Between the cold face of a thermoelectric module and a finned cold sink lies a plastic wall, and something must carry about 10 W of heat through it with little loss. The module's face is 40 mm square; the sink's flat face is parallel to it, 16 mm away. The opening in the wall is 41.4 mm square with 1 mm corners, on the same centre. Screws beside the part press the stack together with 810 N. A probe, 3 mm across, must read the temperature close to the module. It comes in from one side, 8 mm off the centreline, and needs 12 mm of depth. The part works at down to −9 °C, surrounded by foam. One is used per cabinet, 1,000 a year.

The part is a short thermal bridge, so it is solid aluminium. Over 16 mm, 10 W costs only 10 × 0.016 / (200 × 0.0016) = 0.5 K.

It is 40 mm square. That covers the whole module, so the clamp load spreads at 810 / 1,600 = 0.5 MPa, and it leaves about 0.7 mm to the wall's opening on each side.

The block is sawn from bar and its faces are milled. Both contact faces must be flat and parallel, since a gap filled with paste conducts far worse than metal and a tilted face would load one edge of the brittle module.

The probe's hole is 3.1 mm across and 12 mm deep. Its centre lies 3.7 mm from the module's side, near the temperature that matters, with about 2 mm of metal left over it.

The model, in CadQuery:

```python
"""Cold block."""

import cadquery as cq

WALL = 3
PELTIER = 40
PELTIER_T = 4.6
BLOCK_H = 16
POCKET_DEEP = 1
BLOCK_Z = PELTIER_T - POCKET_DEEP
COLD_Z = BLOCK_Z + BLOCK_H
SEAL_GAP = 2
WALL_Z = COLD_Z - SEAL_GAP - WALL
NTC_D, NTC_IN, NTC_X, NTC_Z = 3, 12, 8, WALL_Z / 2
NTC_HOLE, NTC_UP = NTC_D + 0.1, NTC_Z - BLOCK_Z

ntc_hole = (
    cq.Workplane("XZ", origin=(0, -PELTIER / 2, 0))
    .moveTo(NTC_X, NTC_UP)
    .circle(NTC_HOLE / 2)
    .extrude(-NTC_IN)
)

block = (
    cq.Workplane("XY")
    .box(PELTIER, PELTIER, BLOCK_H, centered=(True, True, False))
    .cut(ntc_hole)
)

result = block
```
